- First driving gear of a servo's reduction, on the motor's shaft. Heights are from the motor's mounting face.
- Shaft: 2.0 mm, knurled to 2.04 mm from 2.2 mm up to its end at 5.2 mm.
- Driven wheel: 66 teeth, module 0.3, 20 degrees, profile shift −0.3, between 3.5 and 5.0 mm. Centres 12.05 mm, which includes 0.05 mm of easing. It must turn 4.7 times slower than the motor.
- Room: a round pocket, 5.96 mm across at its roof, which is at 5.6 mm. The motor's boss ends at 1.5 mm.
- Load: 0.02 N m at stall; up to 15,400 rpm, both ways, greased.
- 20,000 a year.

A ratio of 4.7 against 66 teeth means 14 teeth. That few would be undercut without a profile shift of at least (17 − 14)/17 = 0.18. A shift of +0.3 avoids it, balances the wheel's −0.3, and leaves 0.8 mm of metal between the 2 mm bore and the tooth roots.

At stall the tooth force is 0.02/0.0021 = 9.5 N, on a 1.5 mm face. Free-cutting brass carries that, and it turns and hobs quickly without heat treatment.

The pinion is 3 mm long, the full length of the knurl, so the press fit gets all the grip there is. It overlaps the wheel at both faces, and its tip diameter of 4.98 mm clears the pocket. The bore is reamed tight for the shaft, and the ends have 0.15 mm chamfers.

The part in CadQuery (millimetres):

```python
"""Motor pinion. z = 0 is its lower end, 2.2 mm above the motor's mounting face."""

import math
import cadquery as cq

PRESSURE_ANGLE = 20

MODULE = 0.3
TEETH = 14
SHIFT = 0.3
THINNING = 0.04  # of each tooth: half the backlash
TIP = round(MODULE * (TEETH + 2 + 2 * SHIFT), 3)
ROOT = round(MODULE * (TEETH - 2.5 + 2 * SHIFT), 3)

GEAR_EDGE = 0.15
MOTOR_PINION_H = 3.0
MOTOR_SHAFT = 2.0


def polar(r, degrees):
    return r * math.cos(math.radians(degrees)), r * math.sin(math.radians(degrees))


def star(outside):
    """The outline of involute teeth that end at that diameter. A tooth stands on +X."""
    angle, pitch_r, step = math.radians(PRESSURE_ANGLE), MODULE * TEETH / 2, 360 / TEETH
    base_r, root_r, tip_r = pitch_r * math.cos(angle), ROOT / 2, outside / 2
    involute = lambda a: math.tan(a) - a
    at_base = (math.pi / 2 + 2 * SHIFT * math.tan(angle) - THINNING / MODULE) / TEETH + involute(angle)
    half = lambda r: math.degrees(at_base - involute(math.acos(min(base_r / r, 1))))
    radii = [base_r + (tip_r - base_r) * share for share in (0, 0.12, 0.35, 0.65, 1)]

    outline = cq.Workplane("XY").moveTo(*polar(root_r, -half(base_r)))
    for k in range(TEETH):
        mid = k * step
        rising = [polar(r, mid - half(r)) for r in radii]
        falling = [polar(r, mid + half(r)) for r in reversed(radii)]
        outline = (
            outline.lineTo(*rising[0])
            .spline(rising[1:], includeCurrent=True)
            .threePointArc(polar(tip_r, mid), falling[0])
            .spline(falling[1:], includeCurrent=True)
            .lineTo(*polar(root_r, mid + half(base_r)))
            .threePointArc(polar(root_r, mid + step / 2), polar(root_r, mid + step - half(base_r)))
        )
    return outline.close()


blank = (
    cq.Workplane("XY")
    .circle(TIP / 2)
    .circle(MOTOR_SHAFT / 2)
    .extrude(MOTOR_PINION_H)
    .edges("%CIRCLE")
    .chamfer(GEAR_EDGE)
)

result = blank.intersect(star(TIP + 0.04).extrude(MOTOR_PINION_H))
```
